- A battery of about 3 kg slides down between the two uprights of a trolley's mast. One guide on each upright leads it and carries its weight.
- Datum: on the upright's inner face, on its centre line, midway between two 3.5 mm screws that come through from outside, 44 above and 44 below.
- Battery ear: a flange 4 thick, its middle 11 behind the centre line. It reaches to 4 from the upright's face, and its lower end must come to rest 29 below the datum. Its lowest 8 taper from the front, to 2 thick at the end.
- Battery case: passes 19 from the face.
- A flat rail lies against the guide's front, 17 ahead of the centre line. It is 5 thick, and two 2.9 x 16 mm screws hold it, 9 from the face, 4 above and 16 below the datum.
- The right and left sides are mirror images.
- Jolts on stairs: 50 N a guide. Rain, gloved hands.
- 1,200 a year.

The guide needs a narrow groove with a floor, a wide mouth and screw bosses. A moulding gives all of these in one piece, and ABS is tough enough for 50 N.

It is 34 wide, 136 long and 17 high, 2 mm short of the passing case. The groove is 4.8 mm wide at its open side, so the ear has 0.4 mm on each side there. Draft and the rounded floor leave 0.2 mm at the ear's edge. Over the top 14 mm it flares by 3.5 mm, to catch an ear lowered by a gloved hand. A cross rib 29 mm below the datum carries the ear.

There are two grooves, one on each side of the middle. The part then fits either upright, and one mould serves both. On each guide the unused groove faces the rail, whose screws hold in the outer wall and cross the groove. Only their points reach the inner wall; screws 19 long would hold in both. Their pilots are drilled from both sides.

The back is 3 mm thick and the walls about the same. Pocket corners are rounded by 1.5 mm, and two bosses take the upright's screws.

The model, in FreeCAD:

```python
"""Battery guide."""

import math
import FreeCAD as App
import Part
from FreeCAD import Vector

SIDES = (-1, 1)
MAST_Y = 160
UPRIGHT_W = 20
MAST_IN = MAST_Y - UPRIGHT_W / 2
RAIL_Z = 493
RAIL_SCREWS = (141, 10)
SLIDE_Z, SLIDE_L, SLIDE_W, SLIDE_H, SLIDE_SCREWS, SLIDE_FLOOR = 499, 136, 34, 17, 44, 29
MOUTH_L, MOUTH_FLARE = 14, (2, 1.5)  # the grooves open upward, into the outer and the inner wall
SLIDE_ROOT_R = 1.5  # in the corners of its pockets
BATTERY_AT = (-13, 497)
EAR_T = 4


def around(corners, z, inset=0):
    """The wire through anticlockwise (x, y, radius) corners, moved inward by inset; a radius of 0 is a sharp corner."""
    points = [Vector(x, y, z) for x, y, _ in corners]
    bends = []
    for i, (_, _, r) in enumerate(corners):
        p = points[i]
        u = (p - points[i - 1]).normalize()
        v = (points[(i + 1) % len(points)] - p).normalize()
        n0, n1 = Vector(-u.y, u.x, 0), Vector(-v.y, v.x, 0)
        inward = (n0 + n1) * (1 / (1 + n0.dot(n1)))
        if r:
            centre, radius = p + inward * r, r - inset
            middle = (n0 + n1).normalize()
            bends.append((centre - n0 * radius, centre - middle * radius, centre - n1 * radius))
        else:
            corner = p + inward * inset
            bends.append((corner, None, corner))
    edges = []
    for (arrive, middle, leave), (following, _, _) in zip(bends, bends[1:] + bends[:1]):
        if middle is not None:
            edges.append(Part.Arc(arrive, middle, leave).toShape())
        edges.append(Part.LineSegment(leave, following).toShape())
    return Part.Wire(edges)


def tapered(corners, z0, z1, draft=0.5):
    """A drafted block with its full outline at z0, narrowing toward z1."""
    inset = abs(z1 - z0) * math.tan(math.radians(draft))
    return Part.makeLoft([around(corners, z0), around(corners, z1, inset)], True, True)


def cone(d, at, z0, z1, draft=0.5):
    """A moulded boss or core pin: d across at z0, narrowing toward z1."""
    length = abs(z1 - z0)
    return Part.makeCone(d / 2, d / 2 - length * math.tan(math.radians(draft)), length, Vector(*at, z0), Vector(0, 0, z1 - z0))


SLIDE_PILOT = (2.3, 13)


def slide_side_holes():
    """Pilots for the rail's screws, through two walls and from both sides, so that it serves either upright."""
    return [(Vector(a * SLIDE_W / 2, RAIL_Z - SLIDE_Z + b * RAIL_SCREWS[1], MAST_IN - RAIL_SCREWS[0]), Vector(-a, 0, 0)) for a in SIDES for b in SIDES]


def slide_pocket(corners, depth):
    """The room between the guide's walls, from their top down; corners: x, y and radius."""
    floor = SLIDE_H - depth
    room = tapered(corners, SLIDE_H, floor)
    return room.makeFillet(SLIDE_ROOT_R, [e for e in room.Edges if e.CenterOfMass.z < floor + 0.01])


def battery_guide_moulding():
    """Its back lies on the upright at z = 0 and Y is up; the battery's ear slides between two walls onto a rib, where one corner stays square for its end."""
    groove, wall, base, r = -BATTERY_AT[0] - EAR_T / 2, 2.9, 3, SLIDE_ROOT_R + 0.3
    near, far, seat, under, top = groove - EAR_T / 2 - 0.4, groove + EAR_T / 2 + 0.4, -SLIDE_FLOOR - 0.1, -SLIDE_FLOOR - 3, SLIDE_L / 2 + 0.2
    x, y = SLIDE_W / 2, SLIDE_L / 2
    part = tapered([(-x, -y, 0), (x, -y, 0), (x, y, 0), (-x, y, 0)], 0, SLIDE_H)

    middle = near - wall
    part = part.cut(slide_pocket([(-middle, seat, r), (middle, seat, r), (middle, SLIDE_L, 0), (-middle, SLIDE_L, 0)], SLIDE_H - base))
    for x0, x1 in ((-far, -near), (-middle, middle), (near, far)):
        part = part.cut(slide_pocket([(x0, -SLIDE_L, 0), (x1, -SLIDE_L, 0), (x1, under, r), (x0, under, r)], SLIDE_H - base))

    mouth = [(far + MOUTH_FLARE[0], top, 0), (far + MOUTH_FLARE[0], SLIDE_L, 0), (near - MOUTH_FLARE[1], SLIDE_L, 0), (near - MOUTH_FLARE[1], top, 0)]
    track = slide_pocket([(near, seat, r), (far, seat, 0), (far, top - MOUTH_L, 0), *mouth, (near, top - MOUTH_L, 0)], SLIDE_H - base)
    part = part.cut(track).cut(track.mirror(Vector(0, 0, 0), Vector(1, 0, 0)))

    part = part.multiFuse([cone(7.6, (0, s * SLIDE_SCREWS), base, SLIDE_H) for s in SIDES]).removeSplitter()
    for s in SIDES:
        part = part.cut(cone(2.9, (0, s * SLIDE_SCREWS), SLIDE_H, 0))

    outline = [(-SLIDE_L / 2, 0), (SLIDE_L / 2, 0), (SLIDE_L / 2, 7), (SLIDE_L / 2 - 20, SLIDE_H), (20 - SLIDE_L / 2, SLIDE_H), (-SLIDE_L / 2, 7)]
    side = Part.Face(Part.makePolygon([Vector(-SLIDE_W, v, z) for v, z in outline + outline[:1]]))
    return part.common(side.extrude(Vector(2 * SLIDE_W, 0, 0)))


part = battery_guide_moulding()
for at, along in slide_side_holes():
    part = part.cut(Part.makeCylinder(SLIDE_PILOT[0] / 2, SLIDE_PILOT[1], at, along))

result = part.removeSplitter()
Part.show(result)
```
